When our bookcase is locked, a round catch, 7 mm in diameter, drops into a rebate in the back of each door stile. We need the piece that closes the rebate from behind, so that the door cannot be pulled open.

Measure from the stile's outer edge and the case's foot. The stile is mahogany, 18 mm thick, and its back is flat for 35 mm from the edge. The rebate is 9 mm wide, 9.5 mm deep, and open to the edge and at the bottom; it reaches up to 77 mm. The catch enters 6.75 mm from the edge, and its rear side is 1 mm in front of the stile's back. Unlocked, its underside is at 66.5 mm and must be free; locked, it comes down by up to 10 mm.

A hard pull on one knob puts 150 N on one catch, pushing this piece off the stile. Each bookcase has six: 1,800 a year.

The pull tries to lever this piece off the wood, so it needs a long foot behind its fixings. It is a flat plate, 30 x 28 x 2.5 mm, that covers the 9 mm rebate and lies on another 21 mm of stile.

Two countersunk 3 mm wood screws sit 17 mm from the edge, 8 mm clear of the rebate. With the catch pressing 3.4 mm in and the plate bearing on its far end, the screws together hold 150 x 26.6 / 13 = 307 N, about 154 N each. Bending at the screw line is 2,040 N·mm on 15.6 mm of remaining width, or 126 N/mm², well inside S235.

Its top edge is at 65 mm, 1.5 mm below the raised catch, so the door swings free when unlocked and a full stroke gives 8.5 mm of overlap. Laser cut, drilled, countersunk and zinc plated, it fits either stile.

The model, in CadQuery:

```python
"""Keeper. Covers the rebate in the stile's back from 37 to 65 mm above the case's foot; the catch drops in front of it.

x runs inward from the stile's outer edge; y = 0 is the plate's middle, 51 mm above the case's foot;
z = 0 lies on the stile's back, and the countersunk face looks to the rear."""

import cadquery as cq

STEEL, PLATE_R = 2.5, 2  # thickness of the sheet, and the radius of the plate's corners
KEEPER_W, KEEPER_H, KEEPER_SCREW_IN, KEEPER_SCREWS = 30, 28, 17, 15
HANDS = (-1, 1)

result = (
    cq.Workplane("XY")
    .box(KEEPER_W, KEEPER_H, STEEL, centered=(False, True, False))
    .edges("|Z")
    .fillet(PLATE_R)
    .faces(">Z")
    .workplane(origin=(0, 0, 0))
    .pushPoints([(KEEPER_SCREW_IN, s * KEEPER_SCREWS / 2) for s in HANDS])
    .cskHole(3.4, 6.2, 90)
)
```
